Inside a robot's wrist, a shaft along the arm must drive a second one at 90°, one to one, through a 20-tooth straight mitre gear of module 2. Measured from the point where the axes cross, this part runs in two bearings inside a hollow shaft: 12 x 24 x 6 at 26 mm and 12 x 21 x 5 at 99 mm, with a 12 mm lip seal at 35 to 42 mm. The hollow shaft's bore is 24 mm up to 32, 22 up to 42, 19 up to 99 and 21 up to its end at 104; beyond that, a tube of at least 22 mm bore surrounds the part. In front it opens as a 45° cone, from 44.8 mm across at 20.6 to 35 mm at 25.5. A long shaft with a six-lobed socket (11.8 mm outside, 10 mm root, 4 mm flutes) drives it from 111.5 mm on. Peak torque is 14 N m, speed 1,930 rpm; the mesh must be adjustable. Yearly need: 600.

A separate gear would need a key on a 12 mm shaft in a very small space, so gear and shank are one piece of the nitriding steel 31CrMoV9, turned, with milled teeth, and then nitrided. The gear is 42.8 mm across the tips, and its back cone clears the hollow shaft by about 2 mm. At the middle of the 7 mm face the teeth carry 14 / 0.0175 = 800 N, roughly 190 MPa at the root. Their flanks decide the steel: with an equivalent spur gear of 35 / cos 45° = 49.5 mm, the contact pressure is 190 x 2.5 x √(2 x 800 / (7 x 49.5)) = 1,020 MPa, and quenched and tempered 42CrMo4 lasts only to about 750. At some 30 HRC it is also too soft under the lip seal, which needs 45. Nitriding would cure the seal's track, but the flanks of nitrided 42CrMo4 last only to about 1,000 MPa. Those of nitrided 31CrMoV9 last to about 1,250. The part is nitrided 0.3 mm deep and to at least 700 HV, which serves the seal too, before its seats are finish-ground. The gear it meshes with bears the same pressure, so its designer is asked for the same steel and the same nitriding.

The 16 mm shoulder ends at 25.5 mm, which leaves room for a 0.5 mm shim before the first bearing. A second shim and a circlip behind the other bearing close the stack, so changing shims moves the gear along its axis and sets the mesh.

Between the seats the shank drops to 11.5 mm, so a tight bearing ring isn't forced along the whole length. Six round flutes at the end fit the socket. Torsion on their 10 mm root is 16 x 14,000 / (π x 10³) = 71 MPa.

The model, in FreeCAD:

```python
"""Twist pinion, of nitrided 31CrMoV9. Its seats have their finish-ground size."""

import math

import FreeCAD as App
import Part
from FreeCAD import Vector

LEAD = 0.3  # lead-in chamfer
GRIP = 0.01  # on a bearing ring that is pressed: shaft m5, bore N7. Where a press can't reach the other ring, that one slides, on h6 or in H7
SHIM = 0.5  # DIN 988, picked in steps of 0.05 to set each mitre pair's backlash
CIRCLIP = {12: (11.5, 1)}  # DIN 471: groove, thickness
ORIGIN, AXIS = Vector(0, 0, 0), Vector(0, 0, 1)

MODULE = 2
BACKLASH = 0.04
TWIST_MITRE = 20
MITRE_BEARINGS = (26, 99)
TWIST_SEAL_X = 42
TWIST_SPLINE = (11.8, 10, 4, 110, 126)  # outside, across the flutes' floors, flute diameter, from z, to z


def stepped(start, steps, lead):
    """The line (radius, z) of turned steps, with a lead-in on each edge but those of circlip and O-ring grooves."""
    line, levels = [], [start, *(z for _, z in steps)]
    for k, (d, _) in enumerate(steps):
        for z, other, inward in ((levels[k], k - 1, 1), (levels[k + 1], k + 1, -1)):
            inside = 0 <= other < len(steps)
            drop = (d - steps[other][0]) / 2 if inside else 9
            is_groove = inside and 0 < other < len(steps) - 1 and levels[other + 1] - levels[other] < 3 and steps[2 * other - k][0] > steps[other][0]
            size = min(lead, drop, (levels[k + 1] - levels[k]) / 2.5) if drop > 0 and not is_groove else 0
            if size:
                line += [(d / 2 - size, z), (d / 2, z + inward * size)][::inward]
            else:
                line.append((d / 2, z))
    return [p for p, before in zip(line, [(-1, 0), *line]) if math.dist(p, before) > 1e-6]


def half_tooth(teeth, module, radius):
    """Half the angle that an involute tooth of 20 degrees fills at that radius."""
    pitch_r, pressure = module * teeth / 2, math.radians(20)
    roll = math.acos(min(1, pitch_r * math.cos(pressure) / radius))
    return (math.pi - BACKLASH) * module / (4 * pitch_r) + math.tan(pressure) - pressure - math.tan(roll) + roll


def groove(d, start):
    """The turned step of a circlip groove."""
    return CIRCLIP[d][0], start + CIRCLIP[d][1] + 0.1


def flutes(size):
    _, floor, d, start, end = size
    flute = Part.makeCylinder(d / 2, end - start, Vector((floor + d) / 2, 0, start))
    return [flute.rotated(ORIGIN, AXIS, 60 * k) for k in range(6)]


def on_cone(teeth, height, scale=1):
    """(radius, z) on a mitre gear's back cone, that high above the pitch cone; the apex is the origin."""
    pitch_r, step = MODULE * teeth / 2, height / math.sqrt(2)
    return (pitch_r + step) * scale, (pitch_r - step) * scale


def mitre_gap(teeth):
    """One side of a mitre gear's tooth gap at the heel, from the root up: (x, y, z), the gap centred on +x."""
    count = teeth * math.sqrt(2)
    least, side = 1.2, []
    for share in (-1.25, -0.5, 0, 0.55, 1.15):
        radius = MODULE * (count / 2 + share)
        half = max(radius * (math.pi / count - half_tooth(count, MODULE, radius)), least + 0.1 * (share + 1.25))
        r, z = on_cone(teeth, share * MODULE)
        side.append((math.sqrt(r * r - half * half), half, z))
    return side


def mitre_blank(teeth, start, steps):
    """The turned blank of a mitre gear on its shank."""
    toe = 0.75
    head = [on_cone(teeth, MODULE, toe), on_cone(teeth, MODULE), (MODULE * teeth - start, start), (steps[0][0] / 2, start)]
    line = [(0, head[0][1]), *head, *stepped(start, steps, LEAD)[2:], (0, steps[-1][1])]
    profile = Part.makePolygon([Vector(r, 0, z) for r, z in [*line, line[0]]])
    blank = Part.Face(profile).revolve(ORIGIN, AXIS, 360)
    return blank.rotated(ORIGIN, AXIS, 180 / teeth)  # the seam lies in a tooth gap, so that each tooth tip is one face


def mitre_teeth(teeth):
    """The gaps between a mitre gear's teeth."""
    side = mitre_gap(teeth)
    heel = [*(Vector(*p) for p in side), Vector(side[-1][0] + 2, 0, side[-1][2] - 2), *(Vector(x, -y, z) for x, y, z in reversed(side))]
    heel = [p * (MODULE * teeth / (p.x + p.z)) for p in heel]
    gap = Part.makeLoft([Part.makePolygon([p * size for p in [*heel, heel[0]]]) for size in (0.5, 1.1)], True, True)
    return [gap.rotated(ORIGIN, AXIS, 360 * (k + 0.5) / teeth) for k in range(teeth)]


# turned steps (diameter, up to z), from the start on.
# No cone for the lip seal (DIN 3760): the fluted end passes the seal under a fitting sleeve
TWIST_CLIP = MITRE_BEARINGS[1] + 5 + SHIM
TWIST_START = 24
TWIST_PINION = (
    (16, MITRE_BEARINGS[0] - SHIM),
    (12 + GRIP, TWIST_SEAL_X + 1),
    (11.5, MITRE_BEARINGS[1] - 1),
    (12 + GRIP, TWIST_CLIP),
    groove(12, TWIST_CLIP),
    (12 + GRIP, 108),
    (TWIST_SPLINE[0], TWIST_SPLINE[4]),
)

gear = mitre_blank(TWIST_MITRE, TWIST_START, TWIST_PINION)
gear = gear.cut(mitre_teeth(TWIST_MITRE))
gear = gear.cut(flutes(TWIST_SPLINE))

result = gear
Part.show(result)
```
